A belt drive sits on a 10 mm steel plate that must stand 17 mm off a robot's frame plate, so that its pinion lines up with the belt. Four M8 screws pass through the drive's plate into threads in the frame, and each needs a distance piece between the plates. The drive's plate has slots 9 mm wide and 15 mm long, along which it slides ±3 mm to tension the belt. Each screw is tightened to 16 kN, and friction then holds the belt's pull. The space is closed by covers but not free of powder. With four to a robot, 240 are needed a year.

This is a plain ring, 17 mm long, turned and parted off from free-cutting bar, which suits 240 small pieces a year.

The outside diameter comes from the slot. At 18 mm the ring has 4.5 mm of land on each side of a 9 mm slot, and about 137 mm² of contact at mid travel. The screw's 16 kN then presses with 117 MPa, which a mild steel plate bears without denting. A ring barely wider than the slot would sink in and lose the clamping force.

The 8.5 mm bore passes the M8 screw with little play, so the ring stays centred. Its section of 198 mm² carries 81 MPa.

The length sets the pinion's line, so all four are turned to the same stop. Zinc plating keeps rust off.

The part in build123d (millimetres):

```python
"""Shoulder slide spacer."""

from functools import cache
from build123d import *

class Sizes:
    """A named set of sizes, for pieces that come in two."""

    def __init__(self, **sizes):
        self.__dict__.update(sizes)


FAR_PLATE_Y = 47
SHOULDER_BELT_Y = 82
BELT_8M = Sizes(pitch=8, width=21, land=0.69, depth=3.4, back=1.6, groove=5.2, wheel=90, pinion=22, cord="carbon")
MAIN = Sizes(belt=BELT_8M, ratio=40, frame=80, motor=62, cap=33, motor_shaft=19, motor_pilot=70, gearbox=96, flange=84, pilot=60, bolts=35, bolt=6, motor_bolts=32,
             plate=10, shaft=20, collar=25, reach=40, key=6, clutch=82, field=22, rotor=30, stub=40, armature=70, pulley=52, face=25, head_turn=90, socket=25)


def half_section(*points):
    """Half the section of a turned piece, from (radius, z) corners; a third number chamfers that corner."""
    outline = []
    for before, corner, after in zip(points[-1:] + points[:-1], points, points[1:] + points[:1]):
        here = Vector(corner[:2])
        outline += [here + (Vector(other[:2]) - here).normalized() * corner[2] for other in (before, after)] if len(corner) > 2 else [here]
    with BuildSketch(Plane.XZ) as section:
        with BuildLine():
            Polyline(outline, close=True)
        make_face()
    return section.sketch


SHOULDER_PLATE_Y = SHOULDER_BELT_Y - MAIN.pulley


@cache
def make_spacer(bore, outside, length):
    with BuildPart() as spacer:
        revolve(half_section((bore / 2, 0), (outside / 2, 0), (outside / 2, length), (bore / 2, length)), Axis.Z)
    return spacer.part


result = make_spacer(8.5, 18, FAR_PLATE_Y - SHOULDER_PLATE_Y)
```
